In a breaker pole, a 1.4 mm wire foot pushes rearward with about 8 N. This latch bars its way until a fault turns the latch a little over 4°; the foot, slipping past, then pushes it on to 10°. Measure from its 2 mm pin and the pole's middle plane, switch closed.

The foot is 8.58 forward, 0.6 down; leave it 0.35 mm of play. Forward of the latch's hub, and up to 1.7 up, a lever fills the space to 2.4 left; its barrier, 1.9 to 3.1 down, reaches 6 left. Its 1.4 mm stud, 4 up and 0.35 forward, is the stop. On the pin there is room from 0.75 left, where the contact arm ends, to 4.95 left, where the cover's hub begins. A torsion spring, 5.1 mm across, lies 4.35 to 6.15 left and needs an anchor. Two things push down: a thermal rod 3 to 8.4 back, 1.6 to 4.6 left, from 4.55 up, and a striker, 5.4 mm across on the middle plane, 12.5 back, from 5.6 up. Hold a 2 mm trip rod pointing right, 5.66 forward, 6.99 up. The left pole's rod arrives there too, ending 2.8 left, with 11° free rearward and 15° forward. Humidity varies. 600,000 a year.

Small distances decide when this part lets go, so it is moulded in PBT-GF30 V0, which hardly swells with damp and insulates the trip parts from each other.

The nose's face is nearly an arc about the pin, at a radius of about 7.55 mm, so the foot's thrust runs into the pin and doesn't turn the latch. The face leans by 4°, which eases the release but stays well inside the angle of friction. The nose reaches 4° past the foot's centre, or 7.55 × 0.07 = 0.5 mm.

The body is a 1.6 mm plate. A rounded hump meets the thermal rod after 0.13 mm. A second one, widened toward the middle plane to get under the striker, is met after 1.9 mm.

This pole's trip rod presses into a hexagonal hole, 1.96 mm across flats. The neighbour's runs in an arc slot 2.4 mm wide. Its 11° of play exceeds the 10° that the latch turns in all, so a pole frees itself before it has to move the next.

The part in build123d (millimetres):

```python
"""Latch. Its nose is nearly an arc about the pivot, so the link's thrust doesn't turn it. One hump takes the release rod, the other the striker."""

from math import acos, atan2, cos, degrees, hypot, radians, sin, tan
from build123d import *

PITCH = 17.5
SIDE = PITCH / 2
DRAFT = 0.5
PIN_D = 2
HUB, PIN_SEAT = 4, 4.95
HUB_END = PIN_SEAT - 0.15
PIVOT = (-44, -12.5)
FOOT_R, FOOT_ON = 8.6, 184
RELATCH = 0.35  # the link's foot backs off this far, so that the latch can fall in behind it
BITE = 4  # degrees by which the latch's nose covers the link's foot
LEAN = 4  # of the nose's face: well inside its angle of friction, and eases the release
LINK_D = 1.4
ARM_T = 1.5
LEVER_X, LATCH_X = (1.6, 3.4), (-2.6, -4.2)  # lever to the right of the arm, latch to the left
COUPLER_R, COUPLER_ON = 9, 129
COUPLER_D = 2
COUPLER_X = -1
COUPLER_FREE = (11, 15)  # lost motion to the right and left neighbour: a pole is unlatched and falling before it trips them, one after the other
STUD_D, STUD_R = 1.4, 4  # studs that take the legs of a torsion spring
TORSION_WIRE = 0.3
TORSION_R = 2.4
TORSION_TURNS = 4
TORSION_PITCH = 0.35
LATCH_STUD = 275
LATCH_SPRING_END = -4.5
MAGNET_Y = -31.5
CUT = Mode.SUBTRACT


def polar(r, angle, about=(0, 0)):
    return about[0] + r * cos(radians(angle)), about[1] + r * sin(radians(angle))


def turned(point, angle, to=(0, 0)):
    return polar(hypot(point[0], point[1]), degrees(atan2(point[1], point[0])) + angle, to)


def pad(points, start, end, draft=0, mode=Mode.ADD, plane=Plane.YZ):
    """Feature: an outline of corners (y, z) or (y, z, radius), extruded from start to end."""
    base = Plane(plane.offset(start).origin, z_dir=plane.z_dir * (end - start))
    with BuildSketch(plane.offset(start)) as sketch:
        Polygon(*[p[:2] for p in points], align=None)
        for u, v, r in (p for p in points if len(p) > 2 and p[2]):
            fillet(sketch.vertices().sort_by_distance((u, v, 0))[0], r)
    prism = extrude(sketch.sketch, abs(end - start), base.z_dir, mode=Mode.PRIVATE).solid()
    add(prism.draft(prism.faces().filter_by(base, reverse=True), base, draft) if draft else prism, mode=mode)


def boss(at, d, start, end, draft=0, mode=Mode.ADD, plane=Plane.YZ):
    """Feature: a round boss or hole."""
    high, base = abs(end - start), (Align.CENTER, Align.CENTER, Align.MIN)
    with Locations(Plane(plane.from_local_coords((*at, start)), z_dir=plane.z_dir * (end - start))):
        if draft:
            Cone(d / 2, d / 2 - high * tan(radians(draft)), high, align=base, mode=mode)
        else:
            Cylinder(d / 2, high, align=base, mode=mode)


def press_seat(at, d, start, end):
    """Feature: a hexagonal hole whose flats crush under a round pin, so that the hub doesn't split."""
    pad([polar((d - 0.04) / 2 / cos(radians(30)), angle, at) for angle in range(0, 360, 60)], start, end, mode=CUT)


COUPLER = polar(COUPLER_R, COUPLER_ON)
LEG_LEAD = degrees(acos((TORSION_R + TORSION_WIRE / 2 + STUD_D / 2) / STUD_R))
TORSION_ANGLE = 360 * TORSION_TURNS + 180 - 2 * LEG_LEAD
TORSION_L = TORSION_PITCH * TORSION_ANGLE / 360
LATCH_SPRING_X = LATCH_SPRING_END - TORSION_L


def coupler_slot(about, first, last, width, start, end, mode=CUT):
    """Feature: an arc of the coupler's path, in degrees from where it stands when on"""
    with BuildSketch(Plane.YZ.offset(start)) as sketch:
        with BuildLine():
            arc = CenterArc(about, COUPLER_R, COUPLER_ON + first, last - first)
        SlotArc(arc, width)
    extrude(sketch.sketch, end - start, (1, 0, 0), mode=mode)


near, far = LATCH_X
r, corner = FOOT_R - LINK_D / 2 - RELATCH, FOOT_ON + BITE
nose = [(*polar(r * (1 + tan(radians(LEAN)) * radians(back - BITE)) + bulge, corner - back), fillet_r) for back, bulge, fillet_r in ((0, 0, 0), (7, 0.06, r - 0.8), (14, 0, 0))]
heel = [turned((along, -STUD_D / 2), LATCH_STUD + 180) for along in (2.9, 4.4)]
right, left = COUPLER_FREE
with BuildPart() as latch:
    pad([(-2.2, -0.4), (-4.4, 0), *nose, (-6, 3), (-6.6, 5.2), (-3.6, 7.5), (-2.2, 3.9), (-1.4, 2.6), *heel, (1.2, 4.2), (2.6, 2.4), (6, 2.9), (13, 2.6), (13, 1, 0.8), (8, 0.2), (2, -2), (1.4, -5, 0.8), (-0.7, -5, 0.8), (-1, -2)], near, far)
    boss((7.2, 3.42), 2, near, far)
    for end in far, -ARM_T / 2 - 0.35:
        boss((MAGNET_Y - PIVOT[0], 2.5), 2.4, near, end)
    boss((0, 0), HUB, -ARM_T / 2 - 0.15, -HUB_END)
    coupler_slot((0, 0), -right, left, COUPLER_D + 2, near, far - 1, Mode.ADD)
    coupler_slot((0, 0), -right, left, COUPLER_D + 0.4, near, far - 1)
    boss(COUPLER, 3.8, near, LEVER_X[1], DRAFT)
    press_seat(COUPLER, COUPLER_D, COUPLER_X, SIDE)
    boss(polar(STUD_R, LATCH_STUD), STUD_D, far, LATCH_SPRING_X - 0.7)
    boss((0, 0), PIN_D + 0.1, -SIDE, SIDE, mode=CUT)

result = latch.part
```
